The camera of a drone hangs from this part, under a bridge of two upright cheeks. Datum: centre of the bridge; y along the cheeks; mm.

- Cheeks: 2 thick, inner faces at x = ±13. Each has tabs 8 long and 2 deep, pointing down, at y = ±56.3. The cheeks' lower edge is flat to y = ±85, but for half-round notches of radius 4.5 at y = 0 and ±19, which clear the gimbal screws under the cheeks.
- Four posts take M2.5 screws from below at (±10, ±56.3).
- Gimbal, M2.5: (±8, 0), (0, ±8), (±15, 0), (0, ±15), (±6.7, ±6.7), (±14, ±19). Also four 2 mm holes at (±24, ±40).
- Load: 2 kg of camera and gimbal, doubled at full thrust. Sag at rest: under 0.5.
- Outdoors. 300 a year.

Sag picks the material. Taken as a beam 40 × 2 mm over the 113 mm between posts, 7075-T6 sheet gives about 0.3 mm under 20 N. Phenolic laminate, about a tenth as stiff, would give some 3 mm.

Strength is no problem. At full thrust 39 N makes 1.1 N m in the middle. Across the row of four holes there, 29 mm of width is left, which gives 56 MPa.

The whole piece is one flat laser cut. Slots with round ends take the cheeks' tabs and locate the tray, so its four screws only hold it up. At 134 mm long it runs about 6 mm past the slots.

The outer gimbal holes lie beyond the 40 mm body. Four ears, 11 mm wide, reach out to x = ±28 mm for them, rather than making the whole tray wider.

CAD program (CadQuery, mm):

```python
"""Tray."""

from math import radians, sin
import cadquery as cq

PLATE_T = 2
CLEAR = 2.7
TAB = 8
TAB_PLAY = 0.2
SPAN = 26  # between the cheeks' inner faces
ARM_PITCH = 60
PIVOT_R = 65
PIVOT_Y = PIVOT_R * sin(radians(ARM_PITCH))
TRAY_POST_X = 10
TRAY_L, TRAY_W, TRAY_CORNER = 134, 40, 2
TRAY_EAR_Y, TRAY_EAR_W, TRAY_EAR_REACH, TRAY_EAR_HOLE_X, TRAY_EAR_HOLE = 40, 11, 28, 24, 2
GIMBAL_HOLES = [(8, 0), (0, 8), (15, 0), (0, 15), (6.7, 6.7), (14, 19)]


def quartered(*points):
    """The points with their mirror images in both axes."""
    return sorted({(i * x + 0.0, j * y + 0.0) for x, y in points for i in (1, -1) for j in (1, -1)})


ears = (
    cq.Workplane("XY")
    .pushPoints(quartered((0, TRAY_EAR_Y)))
    .rect(2 * TRAY_EAR_REACH, TRAY_EAR_W)
    .extrude(PLATE_T)
)

tray = (
    cq.Workplane("XY")
    .rect(TRAY_W, TRAY_L)
    .extrude(PLATE_T)
    .union(ears)
    .edges("|Z")
    .filter(lambda e: abs(e.Center().x) < TRAY_EAR_REACH - 1)
    .fillet(TRAY_CORNER)
    .edges("|Z")
    .filter(lambda e: abs(e.Center().x) > TRAY_EAR_REACH - 1)
    .fillet(2 * TRAY_CORNER)
)

# A tab's slot runs along y; its round ends locate the tab's corners.
tray = (
    tray.faces(">Z")
    .workplane(origin=(0, 0, 0))
    .pushPoints(quartered((TRAY_POST_X, PIVOT_Y), *GIMBAL_HOLES))
    .hole(CLEAR)
    .pushPoints(quartered((TRAY_EAR_HOLE_X, TRAY_EAR_Y)))
    .hole(TRAY_EAR_HOLE)
    .pushPoints(quartered(((SPAN + PLATE_T) / 2, PIVOT_Y)))
    .slot2D(TAB - 3 * TAB_PLAY + PLATE_T + TAB_PLAY, PLATE_T + TAB_PLAY, 90)
    .cutThruAll()
)

result = tray
```
